- Lid of a robot's head; it also holds the battery down. Datum: the head's axle; x back, z up (mm).
- Housing: open top at z 40, 96 wide, x −20 to 34.4. Its rear wall is 4 thick, with M2.5 clearance holes at y ±22, z 35.
- A sloping face plate ends at x −22, z 41.4; its top edge should be covered.
- Battery: 31 long, 58 across, centred at x 8, top at z 47, with 6 mm of soft foam on it. It may swell.
- A power plug, 8 wide, stands out behind the wall at y 37.5, top at z 41.7; its tie reaches z 45.3 at x 32.5.
- Wheels turn beside the head from y ±49.
- A neck joint can press the head against a ceiling with 55 N.
- Two a year; opened to change the battery.

With two a year and a shape that follows a battery, a plug and a sloping face, I print the hood in PA12 powder.

It is a shell as wide as the housing, with 2.5 mm sides, rising to z 57. Three ribs inside end at z 51. They squeeze the 6 mm foam to 4, which holds the battery still and leaves it room to swell. The same ribs stiffen the roof; the 55 N push is to be tested.

The front edge leans forward over the face plate's top edge and hides it. At the back the hood runs on to x 42 as an eave, hollowed underneath to clear the plug and, higher up, its tie.

Two lugs reach down inside the rear wall and carry threaded inserts, so two screws from behind release the lid and nothing shows on top. The brow has fine flutes, 0.3 mm deep.

The model, in FreeCAD:

```python
"""Head hood."""

import FreeCAD as App
import Part
from FreeCAD import Vector

LINK = 90.5
SERVO_L = 65.1
SERVO_NOSE = 13
SERVO_BACK = SERVO_NOSE - SERVO_L
SHEET = 2
M25 = 2.5
WEB_X = LINK + SERVO_BACK - 2 * SHEET  # the back of the housing's rear wall
PACK = (58, 31, 28)
CUSHION_T, CUSHION_SQUEEZE = 6, 2  # the foam on the battery, and how far the ribs squeeze it
XT60 = (24, 8, 16)
XT60_Y = 37.5
WALL = 2.5
HEAD_HALF = 48
HEAD_TOP = 40
SHELF_Z = 19
HEAD_HOOD = [(-19.5, 40), (-22.5, 44), (-22.5, 46), (-7, 55), (20, 57), (42, 50), (42, 40)]
FLUTE_PITCH, FLUTE_W, FLUTE_DEPTH = 1.6, 0.8, 0.3  # the fine ribs on the hood's brow
HEAD_HOOD_SCREWS = [(-22, 35), (22, 35)]
HEAD_XT60_AT = (41.5, XT60_Y, 25.7)  # the middle of the power plug's underside; the plug's rear half stands out behind the housing
Y = Vector(0, 1, 0)


def prism(points, way):
    return Part.Face(Part.makePolygon(points + points[:1])).extrude(way)


def plan(z, corners, height):
    """A polygon (x, y) at height z, extruded up."""
    return prism([Vector(x, y, z) for x, y in corners], Vector(0, 0, height))


def side(y, corners, length):
    """A polygon (x, z) at y, extruded along -y."""
    return prism([Vector(x, y, z) for x, z in corners], Vector(0, -length, 0))


def block(x0, x1, y0, y1, z0, z1):
    return Part.makeBox(x1 - x0, y1 - y0, z1 - z0, Vector(x0, y0, z0))


def rounded(shape, radius, middles):
    """Fillets the edges that have their middles at the given points."""
    edges = [e for e in shape.Edges if any(e.CenterOfMass.distanceToPoint(m) < 0.01 for m in middles)]
    return shape.makeFillet(radius, edges)


def both_sides(half):
    """A whole outline from the corners on one side of the first axis."""
    return half + [(x, -y) for x, y in half[::-1]]


def insert_hole(x, y, z):
    """Seat for an M2.5 heat-set insert, from x along -x."""
    return Part.makeCylinder((M25 + 1) / 2, 5, Vector(x, y, z), Vector(-1, 0, 0))


front, rear, inside = HEAD_HOOD[1][0], HEAD_HOOD[-1][0], HEAD_HALF - WALL
crown = HEAD_HOOD[2:-1]
pad_z, plug_top = SHELF_Z + PACK[2] + CUSHION_T - CUSHION_SQUEEZE, HEAD_XT60_AT[2] + XT60[2]
foot, brow = Vector(crown[0][0], 0, crown[0][1]), Vector(crown[1][0], 0, crown[1][1])

hood = side(HEAD_HALF, HEAD_HOOD, 2 * HEAD_HALF)
hood = rounded(hood, 3, [Vector(x, 0, z) for x, z in crown[1:3]])

footprint = plan(HEAD_TOP, both_sides([(front, HEAD_HALF), (rear - 11, HEAD_HALF), (rear, HEAD_HALF - 8)]), 20)
footprint = rounded(footprint, 6, [Vector(rear - 11, y, HEAD_TOP + 10) for y in (-HEAD_HALF, HEAD_HALF)])
footprint = rounded(footprint, 4, [Vector(rear, y, HEAD_TOP + 10) for y in (8 - HEAD_HALF, HEAD_HALF - 8)])
hood = hood.common(footprint)

hood = hood.cut(side(inside, [(-17, HEAD_TOP), (-19.5, 45.3), (-6.5, 53), (19.7, 55), (WEB_X - 4, 51.6), (WEB_X - 4, HEAD_TOP)], 2 * inside))
hood = hood.cut(block(WEB_X - 1, rear - 2, -36, 36, HEAD_TOP, 48))
hood = hood.cut(block(WEB_X - 6, rear, XT60_Y - 3.5, XT60_Y + 3.5, HEAD_TOP, plug_top + 4.5))  # clears the plug's tie
hood = hood.cut(block(WEB_X - 6, rear, XT60_Y - 5.5, XT60_Y + 5.5, HEAD_TOP, plug_top + 1.5))

for y in (-22, 0, 22):  # ribs press on the pack's cushion
    hood = hood.fuse(side(y + 4, [(-7, pad_z), (23, pad_z), (23, 55), (19.7, 55.5), (-7, 53.5)], 8))
hood = hood.removeSplitter()

slope = brow - foot
on_brow = App.Placement((foot + brow) * 0.5, App.Rotation(slope, Y, slope.cross(Y)))
flute_l = slope.Length - 2
count = int(2 * inside / FLUTE_PITCH)
flutes = []
for i in range(count):
    y = (i - (count - 1) / 2) * FLUTE_PITCH
    flute = Part.makeBox(flute_l, FLUTE_W, FLUTE_DEPTH, Vector(-flute_l / 2, y - FLUTE_W / 2, -FLUTE_DEPTH))
    flute.Placement = on_brow
    flutes.append(flute)
hood = hood.cut(flutes)

for y, z in HEAD_HOOD_SCREWS:  # lugs
    hood = hood.fuse(block(WEB_X - 10, WEB_X - 4, y - 4.2, y + 4.2, z - 4, 53.5))
for y, z in HEAD_HOOD_SCREWS:
    hood = hood.cut(insert_hole(WEB_X - 4, y, z))

result = hood.removeSplitter()
Part.show(result)
```
